Two of these go high in the tail of a pool robot, one on each side, to keep it upright and nearly weightless. Each must give at least 3 N of lift, at depths down to 2.5 m in chlorinated water.

Each hangs on two round pegs that point down from the shell, 24 mm apart across the robot. They are 10 mm thick at the tip and 10.5 mm 23 mm higher up. Take the point midway between the tips as datum. There is room for 27 mm forward, 40 outward and 34 inward. Behind, the wall is 25 mm away from the bottom up to 72 mm below the tips, and then leans back, to 70 mm at 30 mm below the tips; at the top there are 34 mm. The floor lies 101 mm below the tips, the roof 26 mm above them.

It must stay on its pegs without glue. We need 80,000 a year.

Lift is volume, so the float fills its room: 122 mm high, 56 x 62 mm at the top and 45 x 58 at the bottom. Outward it leaves 9 mm free, because it is symmetric, so that one shape serves both sides. The rear face slants from the wall at the bottom to the wall at the top. Between them some 40 mm stay free, because a float with a bulge there wouldn't leave a mould that parts at the top face. That makes about 360 cm³, or 3.5 N less the foam's own small weight. How much 2.5 m of water squeezes it is to be tested.

Closed-cell foam doesn't fill with water if its skin is damaged, as a hollow float would. It is moulded, parted at the wide top face, and every side narrows from there. The upright edges are rounded to 8 mm.

Two blind holes in the top face take the pegs. They are 9.8 mm wide at the mouth, narrow inward and are 26 mm deep, so a peg that enters 23 mm doesn't touch the bottom. The foam is stretched by 0.7 mm at the mouth and 1.0 mm at the tip, and that grip holds it without glue.

The part in CadQuery (millimetres):

```python
"""Tail float. The origin is in the middle between the pegs' axes, at the float's bottom face, 99 mm below the pegs' tips; x runs rearward and z up."""

import cadquery as cq

LEAN = 0.018  # slope of the peg holes' sides
TAIL_FLOAT_X = (-25, 31)
TAIL_FLOAT_W = 62
TAIL_FLOAT_H = 122
FLOAT_PEG = 10
TAIL_PEG_STEP = 24
SIDES = (-1, 1)


def oblong(u0, u1, v0, v1, radius, z):
    """A rectangle with round corners at height z."""
    sketch = cq.Sketch().rect(u1 - u0, v1 - v0).vertices().fillet(radius).reset()
    return sketch.moved(cq.Location(cq.Vector((u0 + u1) / 2, (v0 + v1) / 2, z)))


def peg(d, length, draft):
    """A round core pin of diameter d at its start, pointing down."""
    return cq.Solid.makeCone(d / 2, d / 2 - draft * length, length, cq.Vector(0, 0, 0), cq.Vector(0, 0, -1))


(front, rear), y = TAIL_FLOAT_X, TAIL_FLOAT_W / 2
foam = (
    cq.Workplane("XY")
    .placeSketch(
        oblong(front + 2, rear - 9, 2 - y, y - 2, 8, 0),
        oblong(front, rear, -y, y, 8, TAIL_FLOAT_H),
    )
    .loft(ruled=True)
)

pin = peg(FLOAT_PEG - 0.2, 26, LEAN)
pegs = (
    cq.Workplane("XY", origin=(0, 0, TAIL_FLOAT_H))
    .pushPoints([(0, k * TAIL_PEG_STEP / 2) for k in SIDES])
    .eachpoint(lambda loc: pin.moved(loc), combine=True)
)

result = foam.cut(pegs)
```
